Requirements for the block that carries a rubber buffer at a robot's elbow, one for each direction of travel:

- It stands on a milled seat, with two M8 threads at radii 103 and 123 mm from the elbow axis.
- Behind it is a cast abutment, 11 mm high, from radius 90 to 131. It is one piece with the elbow housing, of aluminium A356-T6. Its face lies 6.5° from the line of the screws.
- In front it holds a rubber pad from radius 83 to 113, 20 mm high, starting 3 mm above the seat. The pad's back lies 6.5° to the other side.
- In a crash the pad pushes with about 27 kN.
- The reducer's flange reaches radius 79.5.
- The upper arm sweeps past 26 mm above the seat.
- The block is renewed after a crash. Yearly need: 600.

The abutment, not the screws, should take the 27 kN. The block is therefore a solid wedge of ±6.5° with its back flat on the abutment. The mean pressure there is 27,000 / (41 × 11) = 60 MPa. It is higher toward the inner end, as the pad sits nearer to the axis than the abutment. The push is centred on radius 98, only 8 mm from the abutment's inner end, so about 24 mm of the face bears, with a peak of 2 × 27,000 / (24 × 11) = 205 MPa. Plain C45 bears that too, but the abutment's aluminium yields at some 165 to 205 MPa and may dent at that end. The dent stays small, as the push spread evenly over 16 mm gives 27,000 / (16 × 11) = 153 MPa. After a crash the abutment's face must be checked, and any raised metal dressed off, before the new block goes on.

The push acts 13 mm above the seat and the abutment answers at about 5.5 mm, so the block tends to tip with 27 kN × 7.5 mm = 200 N m. The two M8 screws hold that with about 8 kN each.

It runs from radius 83 to 136 and is 23 mm high, flush with the pad's top and 3 mm below the passing arm. The screw heads sink into counterbores over 11 mm of steel. It is milled from flat bar, faced to thickness and blackened.

The part in CadQuery (millimetres):

```python
"""Stop block."""

import math
import cadquery as cq

CLEAR = {3: 3.4, 4: 4.5, 5: 5.5, 6: 6.6, 8: 9, 10: 11}
COUNTERBORE = {3: 6, 4: 8, 5: 9.5, 6: 11, 8: 14, 10: 17.5}

BLOCK = (83, 136, 6.5)  # inner and outer radius, and half of the spread
HEIGHT = 23
SCREW = 8
SCREWS = [(103, 0), (123, 0)]
GRIP = 11


def wedge(inner, outer, spread):
    """Its flanks point to the origin."""
    half = [(x, x * math.tan(math.radians(spread))) for x in (inner, outer)]
    return half + [(x, -y) for x, y in half[::-1]]


block = (
    cq.Workplane("XY")
    .polyline(wedge(*BLOCK))
    .close()
    .extrude(HEIGHT)
    .edges("|Z")
    .fillet(1)
    .faces(">Z")
    .workplane(origin=(0, 0, HEIGHT))
    .pushPoints(SCREWS)
    .cboreHole(CLEAR[SCREW], COUNTERBORE[SCREW], HEIGHT - GRIP)
)

result = block
```
